- Holds at least 2.5 litres of clean water on a floor scrubber's handle column; lifted off by hand to fill. Datum: x from the centreline, y rearward, z above the floor, in mm.
- Stands on a sloping face, z 426 at y 9 rising to 470 at y 105, with two pockets: x ±34.5 to ±67.5, y 14 to 51, floor z 402.
- Outlet: an 8 mm spigot in the right pocket at (51, 33), tip at z 412. A self-closing coupling, 18 across and 9 high, is welded to the tank over it, in a 10 mm hole.
- Suction hose, 30 diameter, climbs at (0, 52) and turns forward at z 750. A 5 mm cable climbs beside it, through (-16, 64) at z 440 and (-22, 30) at z 600.
- Holding magnet: face at y 67, z 787. The tank carries its steel strike, 50 × 22 × 3, with 4 mm rivets at x ±17.
- Another tank in front: its back is at y 6 at z 430, 10 at z 610, 33 at z 730, 45 at z 820.
- Filler: a welded neck for a 32 mm hole.
- Knocks and detergent. 4,000 a year.

The tank has to wrap round a hose, reach into two pockets and still hold its water. It is rotationally moulded in HDPE with an even 3 mm wall. Blow moulding would stretch the wall thin in the feet and in the hose's channel, where the tank is located and held.

The body is about 176 mm wide at its fullest. Its front follows the other tank a few millimetres away, and its underside lies on the sloping face. The capacity is an estimated 2.8 litres, to be confirmed by filling.

A channel 60 mm wide runs up the front to z 804, with its floor at y 70. That clears the hose and the cable, and gives the strike a flat seat on the magnet.

The feet, 32 × 34 mm, end at z 412, so the coupling has room in the pocket below the right one. All edges are rounded so that the powder flows and the wall stays even. Where the feet meet the underside, the outer radius is 3 mm: polyethylene needs about that much there, and at 0.5 mm the wall would come out thin. To leave room for it between the feet and the channel, the channel's edges are rounded by only 2 mm. The 3 mm radius also reaches past the pockets' mouths, and on sharp ones the tank would stand on its radii instead of its underside. A 2 mm bevel round both mouths is therefore asked of the designer of the frame that the tank stands on.

The filler, outlet and rivet holes are drilled after moulding. The neck and the coupling can be spun on, being of the same plastic.

The part in build123d (millimetres):

```python
"""Clean tank."""

import math
from functools import cache
from itertools import accumulate
from build123d import *

SIDES = (1, -1)
UP = (0, 0, 1)
DOWN = (0, 0, -1)
FRONT = (0, -1, 0)
REAR = (0, 1, 0)
RIGHT = (1, 0, 0)
CUT = Mode.SUBTRACT
TANK_WALL = 3
SEAM = [(-200, 423, 0), (-69, 389, 80), (140, 483, 0), (140, 1100, 0), (-200, 1100, 0)]  # the middle of the plate, FRAME thick, that the tanks stand on
FRAME = 4
CLEAN_FOOT = (35, 67, 16, 50, 412)
VALVE_AT = (51, 33, 402)
CLEAN = ((400, 85, 9, 103, 36), (430, 86, 10, 104, 36), (510, 88, 8, 105, 36), (610, 88, 14, 104, 41), (730, 77, 37, 100, 57), (778, 65, 46, 99, 65), (804, 53, 48, 99, 70), (830, 35, 48, 99, 73))
CLEAN_TOP = 824
NECKS = (-103, 74)
NECK_HOLE = 32
CHANNEL_Y = 70
MAGNET_Z = (811, 787)
STRIKE_RIVET = 17
ALONG_Y = Plane((0, 0, 0), RIGHT, FRONT)  # sketches in x and z, drawn toward the front


def rect(x0, x1, y0, y1, r=0):
    return [(x0, y0, r), (x1, y0, r), (x1, y1, r), (x0, y1, r)]


def plan(corners, inset=0):
    """The wire through rounded corners, moved inward by inset."""
    points, ends, edges = [Vector(x, y) for x, y, _ in corners], [], []
    sense = math.copysign(1, sum(a.cross(b).Z for a, b in zip(points, points[1:] + points[:1])))
    for k, (p, (_, _, r)) in enumerate(zip(points, corners)):
        a, b = (p - points[k - 1]).normalized(), (points[(k + 1) % len(points)] - p).normalized()
        turn = math.atan2(a.cross(b).Z, a.dot(b))
        p += Vector(0, 0, sense).cross(a + b) * inset / (1 + a.dot(b))
        r = r and max(r - inset * math.copysign(1, turn * sense), 0.4)
        reach = r * math.tan(abs(turn) / 2)
        ends.append((p - a * reach, p + b * reach, a))
    for k, (start, end, way) in enumerate(ends):
        edges.append(Edge.make_line(ends[k - 1][1], start))
        if start != end:
            edges.append(Edge.make_tangent_arc(start, way, end))
    return Wire(edges)


def block(corners, z0, z1, draft=1, edge=0, inset=0, on=Plane.XY):
    """A drafted extrusion that narrows from z0 to z1, with its edge at z1 rounded."""
    taper = abs(z1 - z0) * math.tan(math.radians(draft))
    solid = Solid.make_loft([Pos(Z=z0) * plan(corners, inset), Pos(Z=z1) * plan(corners, inset + taper)], ruled=True)
    if edge > 0:
        solid = solid.fillet(edge, solid.edges().group_by(Axis.Z)[-1 if z1 > z0 else 0])
    return solid.transform_shape(on.reverse_transform)


def prism(corners, start, end, inset=0, on=Plane.YZ):
    return Solid.extrude(on.offset(start) * Face(plan(corners, inset)), on.z_dir * (end - start))


def turned(*corners):
    """A solid about z from its section's corners (r, z) or (r, z, radius)."""
    return Solid.revolve(Plane.XZ * Face(plan([(*c, 0)[:3] for c in corners])), 360, Axis.Z)


def hole(at, along, d, depth, **more):
    """A hole of the drill jig."""
    return dict(at=tuple(at), along=tuple(along), d=d, depth=depth, **more)


def bores(holes):
    """What the drills, countersinks, reamers and taps take away."""
    cuts = []
    for h in holes:
        r, big, deep = h["d"] / 2, h.get("tap", h.get("ream", h["d"])) / 2, h.get("tap_depth", h["depth"])
        sink = h.get("countersink", 2 * big) / 2
        steps = dict.fromkeys([(0, 0), (sink, 0), (big, sink - big), (big, deep), (r, deep), (r, h["depth"]), (0, h["depth"] + 0.6 * r)])
        cuts.append(Plane(h["at"], z_dir=h["along"]) * turned(*steps))
    return cuts


def bisect(run, s):
    """How many of the rising numbers in run are no greater than s."""
    return sum(v <= s for v in run)


def even(rows, count):
    """Rows at even steps, on curves that pass through the given ones and never overshoot them."""
    steps = [math.dist(a[:4], b[:4]) for a, b in zip(rows, rows[1:])]
    rates = [[(v - u) / h for u, v in zip(a, b)] for a, b, h in zip(rows, rows[1:], steps)]
    slopes = [rates[0], *([2 * p * q / (p + q) if p * q > 0 else 0 for p, q in zip(a, b)] for a, b in zip(rates, rates[1:])), rates[-1]]
    run = [0, *accumulate(steps)]
    for s in (run[-1] * i / count for i in range(count + 1)):
        k = min(bisect(run, s), len(steps)) - 1
        t, h = (s - run[k]) / steps[k], steps[k]
        yield [(1 + 2 * t) * (1 - t) ** 2 * a + t * (1 - t) ** 2 * h * p + t * t * (3 - 2 * t) * b + t * t * (t - 1) * h * q
               for a, b, p, q in zip(rows[k], rows[k + 1], slopes[k], slopes[k + 1])]


def ring(z, half, front, rear, mid, full, count):
    """Evenly spaced points round one row. full, in front and behind: 2 is an ellipse, 5 nearly square."""
    fine = []
    for t in (k * math.pi / 400 for k in range(401)):
        n, deep = (full[0], mid - front) if t > math.pi / 2 else (full[1], rear - mid)
        r = (abs(math.sin(t)) ** n + abs(math.cos(t)) ** n) ** (-1 / n)
        fine.append((half * r * math.sin(t), mid + deep * r * math.cos(t)))
    run = [0, *accumulate(map(math.dist, fine, fine[1:]))]
    spots = [(min(bisect(run, s := run[-1] * k / count), 400) - 1, s) for k in range(count + 1)]
    side = [Vector(*fine[i], z) + (Vector(fine[i + 1]) - Vector(fine[i])) * (s - run[i]) / (run[i + 1] - run[i]) for i, s in spots]
    return side + [Vector(-p.X, p.Y, z) for p in side[-2:0:-1]]


@cache
def hull(rows, full=(2, 2), inset=0, count=12):
    """A smooth upright body through rows; with inset, the body that lies so far inside its skin."""
    rings, wires = [ring(*row, full, count) for row in even(rows, count)], []
    for i, points in enumerate(rings):
        below, above, moved = rings[max(i - 1, 0)], rings[min(i + 1, count)], []
        for k, p in enumerate(points):
            normal = (points[k + 1 - len(points)] - points[k - 1]).cross(above[k] - below[k]).normalized()
            inward = Vector(normal.X, normal.Y)
            moved.append(p + inward * inset / inward.length**2)
        wires.append(Wire([Edge.make_spline(moved, periodic=True, parameters=list(range(len(moved) + 1)))]))
    return Solid.make_loft(wires)


CLEAN_FULL = (4.5, 2.8)
CLEAN_HOLES = [hole((0, NECKS[1], CLEAN_TOP), DOWN, NECK_HOLE, 5), hole((*VALVE_AT[:2], CLEAN_FOOT[4]), UP, 10, 5),
               *(hole((s * STRIKE_RIVET, CHANNEL_Y, MAGNET_Z[1]), REAR, 4, 5) for s in SIDES)]


def tank_body(rows, full, top, foot, inset):
    """The loft between the seam and its flat top, with both edges rounded, on two feet."""
    x0, x1, y0, y1, z = foot
    with BuildPart() as body:
        add(hull(rows, full, inset, 22) & prism([*SEAM[:3], (140, top + FRAME / 2, 0), (-200, top + FRAME / 2, 0)], -120, 120, FRAME / 2 + inset))
        fillet([e for e in body.edges() if e.bounding_box().size.Z < 80 and e.geom_type == GeomType.BSPLINE], 6 - inset)
        add([block(rect(s * x0, s * x1, y0, y1, 7), z + 45, z + inset, 1, 5 - inset, inset) for s in SIDES])
        fillet(body.edges(Select.NEW), 3 + inset * 2 / 3)  # polyethylene needs 3 outside; the inner radius ends short of the hose's channel
    return body.part


def hose_channel(inset=0):
    return block(rect(-30, 30, 300, MAGNET_Z[1] + 17, 8), 0, -CHANNEL_Y - inset, 1, 3 + inset, -inset, ALONG_Y)


@cache
def clean_form(inset=0):
    with BuildPart() as form:
        add(tank_body(CLEAN, CLEAN_FULL, CLEAN_TOP, CLEAN_FOOT, inset))
        add(hose_channel(inset), mode=CUT)
        if not inset:  # the wall is thicker than this radius, so the edge is sharp inside
            fillet(form.edges(Select.NEW), 2)  # leaves room for the radius round the feet
    return form.part


with BuildPart() as tank:
    add(clean_form())
    add(clean_form(TANK_WALL), mode=CUT)
    add(bores(CLEAN_HOLES), mode=CUT)

result = tank.part
```
